Design the foot of a hand-posed leg that stands a small school robot on a classroom table, its ankle axis 35 mm above the tabletop; 100 are needed a year. The shin straddles it with two ears 25.5 mm apart and 45 mm over all, rounded to 21 mm about the axis and bevelled 2 mm round their outer edges, which swing at least 30° both ways on a 9.7 mm pin and are pressed inward with 150 N each to hold at least 0.5 N m. The leg brings down 10 N as far as 46 mm ahead of the axis, may be tugged back with 1 N at 200 mm above the table or pushed sideways with 100 N at 128 mm above the axis, stands 80 mm from its twin with the robot's side 35 mm outboard, and passes a 4 mm lead down from a 20 × 26 mm opening 22 mm above the axis and out underneath.

The load decides the length. The toe must pass 46 mm, and the tug needs 1 × 200 / 10 = 20 mm of heel. I make the slab 60 mm forward and 30 back, which is 57 and 27 mm of contact inside the 3 mm bevels. It is 70 mm wide, flush with the robot's side.

The lug is 24.5 mm wide. A ring on each face, 28 to 37 mm in diameter and 0.45 mm high, leaves the ears 0.05 mm to close. It holds 2 × 150 × 0.3 × 0.01625 = 1.5 N m at a friction of 0.3.

The slab's top is 20 mm below the axis and the ears reach 21, so two shallow hollows clear them by 0.8 mm. The lead passes behind the pin in a way 20 × 5.6 mm, then down a 20 × 26 mm channel. Under a plain flat sole a 4 mm lead would have no way out and would lift the foot off the table, so a groove 5 mm wide and 5 mm deep takes it from the channel back through the heel, with 1 mm to spare.

It is printed in PETG on its flat sole, so the friction rings stand upright and free of support. The bore is drilled to 10 mm. Prints vary by 0.1 to 0.2 mm, more than the 0.05 mm at each ear, so the slicer's width is set to leave the rings slightly proud, and they are rubbed down until the ears just slide on with 0.1 mm of play in all.

CAD program (FreeCAD, mm):

```python
"""Foot. Bevelled, flat sole with the ankle lug. Origin on the ankle axis."""

import FreeCAD as App
import Part
from FreeCAD import Vector

ANKLE_Z = 35
LUG_W = 24.5
GAP = 0.5  # beside each lug
EAR_GAP = 0.8  # round each ear of a fork
BEVEL = 2  # outer edges of the cheeks and rims of the lugs
LEAD_IN = 0.5  # mouths of the lug's bore
ANKLE_SWING = 86  # each way, until the shin's flank lies on the foot
LAND_BORE = 28
LAND_D = 37
LAND_PLAY = 0.05  # at each cheek until it is pressed inward
LAND_H = GAP - LAND_PLAY
BORE = 10  # through cheeks and lug
CHANNEL_W = 20
CHANNEL_D = 26
CHANNEL_CLEAR = 7.4  # from a pin's axis: the channel passes behind each pin as a way of 20 x 5.6
FOOT_W = 70
FOOT_T = 15
TOE = 60  # ahead of the ankle
HEEL = 30  # behind it
FOOT_BEVEL = 3
SOLE_GROOVE = 5  # wide and deep, for a 4 mm lead
SHIN_W = 45
SHIN_R = 21
ORIGIN = Vector(0, 0, 0)
X_AXIS = Vector(1, 0, 0)
Y_AXIS = Vector(0, 1, 0)
Z_AXIS = Vector(0, 0, 1)


def polygon(*points):
    """A flat face in the XY plane through the given corners."""
    corners = [Vector(x, y, 0) for x, y in points]
    return Part.Face(Part.makePolygon(corners + corners[:1]))


def cheek_section(width, radius):
    """The section through one ear of a fork, with its side play: x along the pin, y outward from it."""
    inner, outer = LUG_W / 2, width / 2 + EAR_GAP
    return polygon((inner, 0), (outer, 0), (outer, radius - BEVEL), (outer - BEVEL, radius), (inner, radius))


def ear_room(width, radius, swing):
    """The room that an upright fork's two ears sweep about the x axis; its ends are the hinge's stops."""
    sweep = cheek_section(width, radius + EAR_GAP).revolve(ORIGIN, X_AXIS, 360)
    stop = cheek_section(width, radius).extrude(Vector(0, 0, radius))
    ear = [sweep,
           stop.rotated(ORIGIN, X_AXIS, -swing),
           stop.mirror(ORIGIN, Y_AXIS).rotated(ORIGIN, X_AXIS, swing)]
    return ear + [room.rotated(ORIGIN, Z_AXIS, 180) for room in ear]


def lug_bore():
    """A lug's running bore along x, with a lead-in at each mouth."""
    face, bore = LUG_W / 2, BORE / 2
    section = polygon((-face, 0), (face, 0), (face, bore + LEAD_IN), (face - LEAD_IN, bore),
                      (LEAD_IN - face, bore), (-face, bore + LEAD_IN))
    return section.revolve(ORIGIN, X_AXIS, 360)


def lands():
    """The friction lands on both faces of a lug, about the x axis; their 45 degree edges lead the fork on."""
    face, inner, outer = LUG_W / 2, LAND_BORE / 2, LAND_D / 2
    section = polygon((face, inner - LAND_H), (face + LAND_H, inner),
                      (face + LAND_H, outer), (face, outer + LAND_H))
    ring = section.revolve(ORIGIN, X_AXIS, 360)
    return [ring, ring.mirror(ORIGIN, X_AXIS)]


def lug_barrel(radius):
    """The round end of a lug about the x axis, with bevelled rims."""
    barrel = Part.makeCylinder(radius, LUG_W, Vector(0, 0, -LUG_W / 2))
    rims = [e for e in barrel.Edges if isinstance(e.Curve, Part.Circle)]
    return barrel.makeChamfer(BEVEL, rims).rotated(ORIGIN, Y_AXIS, 90)


def channel(depth):
    """The wiring channel from that depth below a lug's axis, up behind its pin and out at its crown."""
    room = Part.makeBox(CHANNEL_W, CHANNEL_D, depth - CHANNEL_CLEAR,
                        Vector(-CHANNEL_W / 2, -CHANNEL_D / 2, -depth))
    way = Part.makeBox(CHANNEL_W, CHANNEL_D / 2 - CHANNEL_CLEAR, depth + SHIN_R,
                       Vector(-CHANNEL_W / 2, CHANNEL_CLEAR, -depth))
    return room.fuse(way).removeSplitter()


foot = Part.makeBox(FOOT_W, TOE + HEEL, FOOT_T, Vector(-FOOT_W / 2, -TOE, -ANKLE_Z))
foot = foot.makeChamfer(FOOT_BEVEL, foot.Edges)
# Two shallow hollows clear the shin's ears
for room in ear_room(SHIN_W, SHIN_R, ANKLE_SWING):
    foot = foot.cut(room)
lug_height = ANKLE_Z - FOOT_T
lug = Part.makeBox(LUG_W, 2 * SHIN_R, lug_height, Vector(-LUG_W / 2, -SHIN_R, -lug_height))
foot = foot.fuse(lug).removeSplitter()
foot = foot.fuse(lug_barrel(SHIN_R)).removeSplitter()
foot = foot.multiFuse(lands()).removeSplitter()
foot = foot.cut(lug_bore())
# The wiring channel runs on through the sole
foot = foot.cut(channel(ANKLE_Z))
# A groove in the sole takes the lead from the channel out through the heel
foot = foot.cut(Part.makeBox(SOLE_GROOVE, HEEL, SOLE_GROOVE, Vector(-SOLE_GROOVE / 2, 0, -ANKLE_Z)))

result = foot.removeSplitter()
Part.show(result)
```
